- Sits between the inner rings of two ball bearings, 12 × 28 × 8 mm, on a small gear shaft in a robot's wrist.
- Shaft: 12 mm in diameter, up to about 2,400 rpm.
- The outer rings rest on shoulders 20 mm apart. Between them the housing's bore is 24 mm.
- An M4 screw in the shaft's end clamps the inner rings with up to about 6 kN. That force must not reach the balls.
- The piece turns with the shaft, in grease.
- 800 a year, two in each robot.

The clamping force needs a stiff path from one inner ring to the other. If the spacer were shorter than the 20 mm between the outer rings' shoulders, the screw would squeeze the balls sideways. Its length is therefore 20 mm, the one size to hold closely.

C45 bar, turned, is strong enough. With 16 mm outside and 12.2 inside, and 0.3 mm chamfers, each end face has about 58 mm². At 6 kN that makes some 104 MPa.

The 16 mm diameter presses on the inner ring only, and clears the still housing by 4 mm all round. The bore slides over the shaft with 0.2 mm to spare, because the bearings centre the shaft and the spacer needn't.

The model, in CadQuery:

```python
"""Bearing spacer."""

import cadquery as cq

SMALL_MITRE = (2, 16, 7, 10, 17, 29)  # module, teeth, face, bore, hub, mounting distance
SHIM = 1  # a pack behind each mitre gear, picked in steps of 0.05 to the measured mounting distance
SMALL_SEAT = SMALL_MITRE[5] + SHIM
SLEEVE_END = 66
SLEEVE_BORE = [(28, SMALL_SEAT + 8), (24, SLEEVE_END - 8), (28, SLEEVE_END)]

start, end = SLEEVE_BORE[0][1], SLEEVE_BORE[1][1]

# keeps the end screw's pull off the balls
spacer = (
    cq.Workplane("XY", origin=(0, 0, start))
    .circle(16 / 2)
    .circle(12.2 / 2)
    .extrude(end - start)
    .faces("|Z")
    .edges()
    .chamfer(0.3)
)

result = spacer
```
